- Rides on an M3 screw between a post and a quick-release nut. Pushed by the post, it shuts the nut's four jaws; with the post drawn back, it lets them spring open.
- Datum: its face against the post, z toward the nut.
- Nut, shut: noses from 3.4 mm diameter at z = 1.0 to 3.7 at 1.4, sloping 20° from the axis; square-backed barbs of 4.25 mm at z = 5.6; then 3.85 mm, rising to 4.15 at z = 12, where a flat 10 mm head begins.
- Each jaw springs out 0.35 mm at its nose, and less toward the head.
- Released, the sleeve must move 1.2 mm away from the head, then travel with the nut.
- Push: 4 to 5 N, or 170 N if forced. A forced nut may not wedge its jaws.
- A leg's face lies 3.3 mm from the axis beside the first 3 mm.
- 10,000 a year.

The cone does the closing. At 20° from the axis it is well above a friction angle of about 8.5°, so it lets go as soon as the post draws back.

The sleeve is 12 mm long, so its end seats on the nut's head just as the jaws shut. A forced push then goes largely into the head instead of wedging the jaws.

Behind the cone a chamber widens from 4.4 to 4.7 mm to give the open jaws room. It ends at a lip of 4.3 mm bore. Shut barbs of 4.25 mm pass the lip at assembly; sprung out, they catch it after 1.2 mm, and sleeve and nut travel together.

The outside grows from 5.8 mm, which clears the leg by 0.4 mm, to 6.9 mm. It keeps a 0.8 mm wall round the chamber.

Brass C360 is turned in one chucking, so that cone and end seat stay true to each other.

CAD program (OpenSCAD, mm):

```openscad
// Closing sleeve.

$fn = 96;

CLEAR_D = 3.2;
SLEEVE_D1 = 5.8;
SLEEVE_D2 = 6.9;
SLEEVE_L = 12;
EDGE = 0.3;
CONE_AT = 0.7;      // the closing cone, too steep to stick
CONE_D = 4.4;
CONE_ANGLE = 20;
CHAMBER_D = 4.7;    // room for the open jaws: it widens with the outside, under a 0.8 wall, to a recess
RECESS_W = 1;
LIP_D = 4.3;        // the lip behind the recess, and the sleeve's travel
RELEASE = 1.2;
NOSE_D = 3.4;
BARB_L = 4.6;
CONE_SLOPE = tan(CONE_ANGLE);
CONE_END = CONE_AT + (CONE_D - CLEAR_D) / 2 / CONE_SLOPE;
NOSE_AT = CONE_AT + (NOSE_D - CLEAR_D) / 2 / CONE_SLOPE;
LIP_AT = NOSE_AT + BARB_L + RELEASE + 0.02;  // the barbs tilt back as they open
RECESS_AT = LIP_AT - RECESS_W;
SIDE_ANGLE = atan((SLEEVE_D2 - SLEEVE_D1) / 2 / SLEEVE_L);

module section() {
    polygon([
        [CLEAR_D / 2, 0],
        [SLEEVE_D1 / 2, 0],
        [SLEEVE_D2 / 2 - EDGE * sin(SIDE_ANGLE), SLEEVE_L - EDGE * cos(SIDE_ANGLE)],
        [SLEEVE_D2 / 2 - EDGE, SLEEVE_L],
        [LIP_D / 2, SLEEVE_L],
        [LIP_D / 2, LIP_AT],
        [CHAMBER_D / 2, LIP_AT],
        [CHAMBER_D / 2, RECESS_AT],
        [CONE_D / 2, CONE_END],
        [CLEAR_D / 2, CONE_AT],
    ]);
}

module sleeve() {
    rotate_extrude() section();
}

sleeve();
```
